Each of a servo motor's twelve stator teeth needs its ends covered, so that the coil never touches iron. One piece should serve both ends: 24 a motor, 480,000 a year.

Millimetres; z runs out from the stack's end, y is the distance from the motor's axis, x lies across the tooth.

- Tooth: 10.8 wide, y 44.4 to 54.3, with a tip that widens to 18 toward the bore, at radius 42.25. The yoke behind it has a 1.6 hole at y 56.
- Film liners, 0.25 thick, cover the tooth's sides, the back of its tip and the yoke's face, and stand 1.5 out of the stack.
- Coil: up to four layers of five wires, 1.8 thick at 1.9 pitch, wound hard. Its first lead leaves at x 6.6, y 43.5. On the end without the board, its last turn crosses over the fourth layer and reaches z 13.15.
- Connection board, on one end only: underside z 12, 1.6 thick, 2.0 hole at y 43.55.
- The rotor needs everything inside y 42.25.

200 V drive, 130 °C, flame-retardant.

Half a million small, identical pieces with pegs and thin walls call for injection moulding. PBT with 30 % glass, V0 grade, insulates and resists both the heat and the pull of the wire.

The foot is 1.5 thick and as wide as the tooth, so it fits between the liners' standing ends. Above it the saddle widens to 11.3 and lies over those ends, so the wire bears on neither their edges nor the iron. Its corners have a radius of about 2.2 for the wire to bend round.

Two cheeks leave 9.5 between them, which is five wires at 1.9. Four layers on the 3.7 high saddle reach 11.3, so cheeks of 12 keep them off the board. The last turn's crossing stands 1.15 above the cheeks, but on the end that has no board. The inner cheek stops at x 5.65 on one side to let the first lead pass.

A 1.5 peg enters the yoke's hole, and a 1.7 peg on the inner cheek locates the board.

The model, in CadQuery:

```python
"""Insulator."""

import cadquery as cq

BORE_R = 42.25
TOOTH_W = 10.8
TIP_W = 18
TOOTH_FOOT = 44.4
YOKE_AT = 54.3
PEG_AT = 56
PEG_D = 1.6
PEG_L = 2
LINER_T = 0.25
OVERHANG = 1.5
WIRE_PITCH = 1.9
ROWS = 5
SADDLE_X, SADDLE_R, CHEEK_OUT = TOOTH_W / 2 + LINER_T, 2.2, YOKE_AT - LINER_T  # the wire is wound hard on the liner
SADDLE_H, CHEEK_IN = OVERHANG + SADDLE_R, CHEEK_OUT - ROWS * WIRE_PITCH
INNER_CHEEK, OUTER_CHEEK, CHEEK_H, CHEEK_X, BOARD_PEG_D = CHEEK_IN - 2, CHEEK_OUT + 1.25, 12, 11, 1.7
BOARD_T = 1.6

TIP_ROOT, TIP_END = cq.Vector(TOOTH_W / 2, TOOTH_FOOT), cq.Vector(TIP_W / 2, BORE_R + 0.3)


def both_sides(side):
    return side + [(-x, y) for x, y in reversed(side)]


BOARD_PEG = (0, (INNER_CHEEK + CHEEK_IN) / 2)

foot = [(TIP_ROOT.x + 1, INNER_CHEEK), (TIP_ROOT.x, TIP_ROOT.y - 0.6), (TIP_ROOT.x, YOKE_AT), (CHEEK_X, YOKE_AT), (CHEEK_X, OUTER_CHEEK),
        (PEG_D, PEG_AT + 0.9)]
saddle = [(SADDLE_X, OVERHANG), (SADDLE_X - 0.03, SADDLE_H)]

# The foot lies between the liners' ends, and its peg enters the stack
insulator = cq.Workplane("XY").polyline(both_sides(foot)).close().extrude(OVERHANG)
insulator = insulator.union(cq.Workplane("XY").center(0, PEG_AT).circle(PEG_D / 2 - 0.05).extrude(-PEG_L))
insulator = insulator.union(
    cq.Workplane("XZ", origin=(0, CHEEK_IN - 0.5, 0))
    .polyline(both_sides(saddle)).close()
    .extrude(-(CHEEK_OUT - CHEEK_IN + 1))
    .edges("|Y and >Z").fillet(SADDLE_R - 0.05)
)
# The inner cheek stops short on one side, where the coil's first lead passes, and its peg locates the board
for left, right, y0, y1 in ((-CHEEK_X, CHEEK_X, CHEEK_OUT, OUTER_CHEEK), (-TIP_END.x, SADDLE_X, INNER_CHEEK, CHEEK_IN)):
    insulator = insulator.union(
        cq.Workplane("XY", origin=((left + right) / 2, (y0 + y1) / 2, OVERHANG))
        .rect(right - left, y1 - y0)
        .extrude(CHEEK_H - OVERHANG, taper=0.6)
    )
board_peg = cq.Solid.makeCone(BOARD_PEG_D / 2, BOARD_PEG_D / 2 - 0.1, BOARD_T, pnt=cq.Vector(*BOARD_PEG, CHEEK_H))
insulator = insulator.union(cq.Workplane(obj=board_peg))

result = insulator
```
